A bench instrument, 526 x 650 mm in plan with 35 mm rear corners, needs the lower rear part of its skin, 800 a year. Measure from the instrument's centre and from the top of a 3 mm steel ledge along each side. The skin starts at a seam 235 mm behind the centre and meets a steel band 160.5 mm above the ledge. Below, it hides a plinth rim that ends 6 mm under the ledge, 254 mm to either side and 317 mm back. The ledge spans 217 to 250 mm from the centre plane and ends 262 mm back; its 4.5 mm holes are at 238 mm, 243 and 254 mm back, and are reached from below. A moving lamp frame comes down inside to 31 mm above the ledge, within 257 mm of the centre plane. A hood 296 mm wide inside brings 20 litres of warm air a second to the rear wall, up to 44 mm above the ledge. The skin is wiped with ethanol.

The cover is a visible U-shaped skin with screw points and an air outlet, so I mould it in flame-retardant PC-ABS and paint it. The wall is 4 mm with 0.6° draft, and leans inwards towards the foot.

A 3 mm flange rests on the ledge and reaches 42 mm in from the outside. It is thinner than the skin and has 1 mm root radii, which lessens the sink in the painted face but doesn't prevent it: 3 mm is 75% of the skin, and the usual limit behind a visible face is about 60%. Before the mould is made, the flange must be thinned from above to 2 mm, half the skin, over the 5 mm next to the skin. Four 7.5 mm bosses stand on the flange over the ledge's holes. Tapping screws enter them from below, out of sight.

The skin runs from 8 mm below the ledge, over the plinth's rim, to 160 mm above it, with a bevelled top edge.

The outlet is 35 upright slots, about 5 x 35 mm at 8 mm pitch, all inside the hood's width. Their 58 cm² pass 0.02 m³/s at 3.4 m/s. They are drafted so that a slide can leave to the rear.

The model, in CadQuery:

```python
"""Lower rear cover. Z = 0 is the skin's foot, 8 mm below the top of the ledge."""

import math
import cadquery as cq

SIDES = (-1, 1)
WIDTH, DEPTH, HEIGHT = 526, 650, 600
REAR_R = 35
LOWER_Z = 74
BAND_Z = 242
SEAM_Y, SEAM, BEVEL = 235, 0.8, 1.5
WALL, DRAFT = 4, 0.6  # the upright skins lean by their draft
FLANGE_T = 3
FLANGE_R = WALL / 4
LOWER_FLANGE = 42
VENT_PITCH = 8
LEDGE_Z = 82
THREADS = {3.5: (1.6, 2.8, 4.5)}


def pairs(x, ys):
    return [(s * x, y) for s in SIDES for y in ys]


def lean(height):
    return height * math.tan(math.radians(DRAFT))


REAR_BOSSES = pairs(238, (243, 254))


def drafted(sketch, wide, narrow, angle=DRAFT):
    """The sketch at the height wide, drawn with draft to the height narrow."""
    return (
        cq.Workplane("XY", origin=(0, 0, wide))
        .placeSketch(sketch)
        .extrude(narrow - wide, taper=angle)
    )


def outline(inset):
    """The body's plan, so far inside its skin."""
    return (
        cq.Sketch()
        .rect(WIDTH - 2 * inset, DEPTH - 2 * inset)
        .vertices()
        .fillet(max(REAR_R - inset, 5))
    )


height = BAND_Z - LOWER_Z
flange = LEDGE_Z - LOWER_Z

# The skin all round, with its fixing flange inside.
skin = drafted(outline(0), height - BEVEL, 0).union(
    drafted(outline(0), height - BEVEL, height, 45)
)
room = (
    drafted(outline(WALL), height, flange + FLANGE_T)
    .faces("<Z").edges().fillet(FLANGE_R)
)
recess = (
    drafted(outline(WALL + lean(height - 2 * flange) - 0.1), 0, flange)
    .faces(">Z").edges().fillet(FLANGE_R)
)
opening = drafted(outline(LOWER_FLANGE), flange, flange + FLANGE_T)
behind = cq.Workplane("XY", origin=(0, SEAM_Y + SEAM / 2, 0)).box(
    2 * WIDTH, DEPTH, 2 * HEIGHT, centered=(True, False, True)
)
cover = skin.cut(room).cut(recess).cut(opening).intersect(behind)

# screw bosses on the flange
cover = (
    cover.copyWorkplane(cq.Workplane("XY", origin=(0, 0, flange + FLANGE_T)))
    .pushPoints(REAR_BOSSES)
    .circle(7.5 / 2)
    .extrude(12 - FLANGE_T, taper=DRAFT)
    .copyWorkplane(cq.Workplane("XY", origin=(0, 0, flange)))
    .pushPoints(REAR_BOSSES)
    .circle(THREADS[3.5][1] / 2)
    .cutBlind(12)
)

# computer vents through the rear skin
result = (
    cover.copyWorkplane(cq.Workplane("XZ", origin=(0, DEPTH / 2 + 1, 32.5)))
    .rarray(VENT_PITCH, 1, 35, 1)
    .rect(5, 35)
    .cutBlind(8, taper=1)
)
```
